The hub ties a metronome's pendulum rod to its shaft, square and at a fixed angle. Take the rod's front face as datum. The shaft ends its 2.4 mm diameter in a shoulder 5.4 mm behind the datum; from there to the datum it has a knurl of 2.05 mm. The rod is hard strip, 1 mm thick and 3 mm wide, with a 5.2 mm round eye over the knurl. A plate lies 6.9 mm behind the datum. In front, a fixed bar stands 1.1 mm away, with a 2.8 mm boss on the axis only 0.6 mm away, and the shaft can move 0.5 mm forward. Knocks on the rod put up to 67 N across the joint. 50,000 a year, for dry rooms.

The joint has to locate the strip, key it against turning and hold it down, all within 0.6 mm in front of the rod. I head the hub from C10C steel, which is soft enough to stake, then drill and ream it and blacken it.

A 2 mm bore grips the 2.05 mm knurl over 4.4 mm, and a 4.5 mm neck lands on the shaft's shoulder. An 8 mm flange backs the seat. The eye drops into a 5.4 mm recess, 1.4 mm deep, so that the rim stands 0.4 mm above the rod, and the strip lies in a slot 3.05 mm wide. That slot, not the round eye, sets the angle.

Two lips are then pushed inward over the eye. They stand 0.4 mm above the rod, so 0.2 mm remains to the bar when the shaft is fully forward, and they stop 2 mm from the axis, clear of the 1.4 mm radius of the boss.

CAD program (CadQuery, mm):

```python
"""Hub."""

import cadquery as cq

BREAK = 0.1
PLAY = 0.1
ROD_X = 6.9
ROD_W = 3
ROD_T = 1
EYE_D = 5.2
HUB_D, HUB_X, HUB_FLANGE = 8, 4, 1.5
HUB_NECK_D, HUB_NECK_X = 4.5, 1.5
HUB_BOSS_D, HUB_SEAT_D, HUB_SLOT_W, LIP_H = 7.2, EYE_D + 2 * PLAY, ROD_W + PLAY / 2, 0.4
STAKE_W, STAKE_L = 0.7, 3
BORE_D = 2
HUB_STEPS = [
    (HUB_NECK_D, HUB_NECK_X - ROD_X, HUB_X - ROD_X),
    (HUB_D, HUB_X - ROD_X, HUB_X - ROD_X + HUB_FLANGE),
    (HUB_BOSS_D, HUB_X - ROD_X + HUB_FLANGE, LIP_H)]
UP = (True, True, False)


def half_section(steps):
    """The profile of a stepped round piece, with its outer corners broken."""
    radii, points = [0, *(d / 2 for d, _, _ in steps), 0], []
    for before, r, after, (_, start, end) in zip(radii, radii[1:], radii[2:], steps):
        points += [(r - BREAK, start), (r, start + BREAK)] if r - before > BREAK else [(r, start)]
        points += [(r, end - BREAK), (r - BREAK, end)] if r - after > BREAK else [(r, end)]
    return [(0, steps[0][1]), *points, (0, steps[-1][2])]


def revolved(steps):
    return cq.Workplane("XZ").polyline(half_section(steps)).close().revolve(360, (0, 0, 0), (0, 1, 0))


staked = True
drilled = True

hub = revolved(HUB_STEPS)
if drilled:
    hub = hub.faces("<Z").workplane(origin=(0, 0, 0)).hole(BORE_D)

# seat of the eye, and the slot that keys the rod
seat = cq.Workplane("XY", origin=(0, 0, -ROD_T))
hub = hub.cut(seat.circle(HUB_SEAT_D / 2).extrude(HUB_D))
hub = hub.cut(seat.box(HUB_D, HUB_SLOT_W, HUB_D, centered=UP))

if staked:  # its lips are pushed over the eye
    hub = hub.union(
        cq.Workplane("XY")
        .rarray(1, HUB_SEAT_D - STAKE_W, 1, 2)
        .box(STAKE_L, STAKE_W, LIP_H, centered=UP)
    )
    hub = hub.cut(
        cq.Workplane("XY", origin=(0, 0, -2 * LIP_H))
        .rarray(1, HUB_BOSS_D, 1, 2)
        .box(HUB_D, STAKE_W, 3 * LIP_H, centered=UP)
    )

result = hub
```
